We need 8,000 springs a year that keep copper-alloy contacts pressed on 6.35 mm bus bars, with 70 N a side at the bar, even when the contacts run 65 K above the cabinet's air. Each contact is a U of 2 mm sheet, 35 mm wide over its bends, with a 3.2 mm hole in the middle of its floor and arms that lean inward by 19 degrees; measured from the underside of that floor, they touch the bar at 44 mm, and at 36 mm their outer faces are 14.4 mm apart and 17 mm wide. Most of these contacts slide in a moulded pocket that is 42 mm wide at its floor and 41.2 mm at its mouth, 22 mm up, so the spring has to fit between contact and pocket.

Warm copper alloy cannot be trusted to hold the whole contact force, so a second U of stainless spring steel lies round the first. It is 1.5 mm thick, stamped and formed, and passivated.

- **Legs:** they lean in 22 degrees against the contact's 19, so they touch it only near 36 mm.
- **Knees and tips:** each leg turns outward for its last 5 mm. A rounded knee then bears on the copper, not a cut edge.
- **Width, 16 mm:** it stays within the 17 mm arm.
- **Bends, 6 mm inside radius:** they clear the contact's own bends. Over them the spring is 40.8 mm wide, which fits the pocket.
- **Stress:** alone, it would press with 70 x 44 / 36 = 86 N at the knee. Across the 3.2 mm rivet hole that gives about 86 x 37 / 4.8 = 660 MPa, which soft stainless would not bear. So the strip is 301 stainless, rolled half hard, which yields at about 760 MPa.

Before fitting, the legs lean in 3.5 degrees further.

The part in FreeCAD (millimetres):

```python
"""Stab spring, drawn as fitted. Lies round the contact, here called the stab, and presses its arms on the bar, also when the copper is hot. Origin: the middle of the underside of the stab's floor."""

import FreeCAD as App
import Part
from FreeCAD import Vector
from math import cos, radians, sin, tan

M3 = 3
CLEAR = {M3: 3.2}
STAB_T = 2
STAB_R = 3
STAB_LEAN = 19
STAB_GAP = 5
STAB_THROAT = 44
STAB_RAMP_ANGLE = 8
BACKUP_T, BACKUP_R, BACKUP_W, BACKUP_LEAN = 1.5, 6, 16, 22  # the steel spring round each stab
BACKUP_BEARS, BACKUP_TIP, BACKUP_TIP_ANGLE = 36, 5, 10  # how high it bears on the arm, and its turned-out tip


def outline(corners):
    """A polygon through (point, corner radius), where radius 0 is a sharp corner."""
    bends = []
    for (before, _), (point, radius), (after, _) in zip(corners[-1:] + corners[:-1], corners, corners[1:] + corners[:1]):
        back = (before - point).normalize()
        on = (after - point).normalize()
        half = back.getAngle(on) / 2
        inward = (back + on).normalize()
        reach = radius / tan(half)
        bends.append((point + back * reach, point + inward * (radius / sin(half) - radius), point + on * reach))
    edges = []
    for (start, middle, end), (following, _, _) in zip(bends, bends[1:] + bends[:1]):
        if (end - start).Length > 1e-6:
            edges.append(Part.Arc(start, middle, end).toShape())
        edges.append(Part.makeLine(end, following))
    return Part.Face(Part.Wire(edges))


def bent(points, thickness, radius):
    """The section of a sheet that is bent along the middle line through points in the XZ plane, with that inner radius."""
    normal = Vector(0, -1, 0)
    ways = [(b - a).normalize() for a, b in zip(points, points[1:])]
    faces = {1: [], -1: []}
    for point, before, after in zip(points, ways[:1] + ways, ways + ways[-1:]):
        mitre = normal.cross(before + after) * (thickness / 2 / (1 + before.dot(after)))
        turn = before.cross(after).dot(normal)
        for hand, corners in faces.items():
            if abs(turn) < 1e-6:
                rounded = 0
            else:
                rounded = radius if turn * hand > 0 else radius + thickness
            corners.append((point + mitre * hand, rounded))
    return outline(faces[-1] + faces[1][::-1])


_LEAN = radians(STAB_LEAN)
_RAMP = radians(STAB_RAMP_ANGLE)
THROAT_X = STAB_GAP / 2 + STAB_T + STAB_R - (STAB_R + STAB_T / 2) * cos((_RAMP - _LEAN) / 2) / cos((_RAMP + _LEAN) / 2)


def arm_x(z):
    """The middle of a stab's arm at that height."""
    return THROAT_X + (STAB_THROAT - z) * tan(_LEAN)


mid, lean, tip = BACKUP_T / 2, radians(BACKUP_LEAN), radians(BACKUP_TIP_ANGLE)
centre = Vector(arm_x(BACKUP_BEARS), 0, BACKUP_BEARS) + Vector(cos(_LEAN), 0, sin(_LEAN)) * (STAB_T / 2 + BACKUP_T + BACKUP_R)
knee = centre - Vector(cos((lean - tip) / 2), 0, sin((lean - tip) / 2)) * ((BACKUP_R + mid) / cos((lean + tip) / 2))
leg = [Vector(knee.x + (knee.z + mid) * tan(lean), 0, -mid), knee, knee + Vector(sin(tip), 0, cos(tip)) * BACKUP_TIP]
other_leg = [Vector(-p.x, 0, p.z) for p in leg]

section = bent(other_leg[::-1] + leg, BACKUP_T, BACKUP_R)
spring = section.translated(Vector(0, -BACKUP_W / 2, 0)).extrude(Vector(0, BACKUP_W, 0))
spring = spring.cut(Part.makeCylinder(CLEAR[M3] / 2, BACKUP_T, Vector(0, 0, -BACKUP_T)))

result = spring
Part.show(result)
```
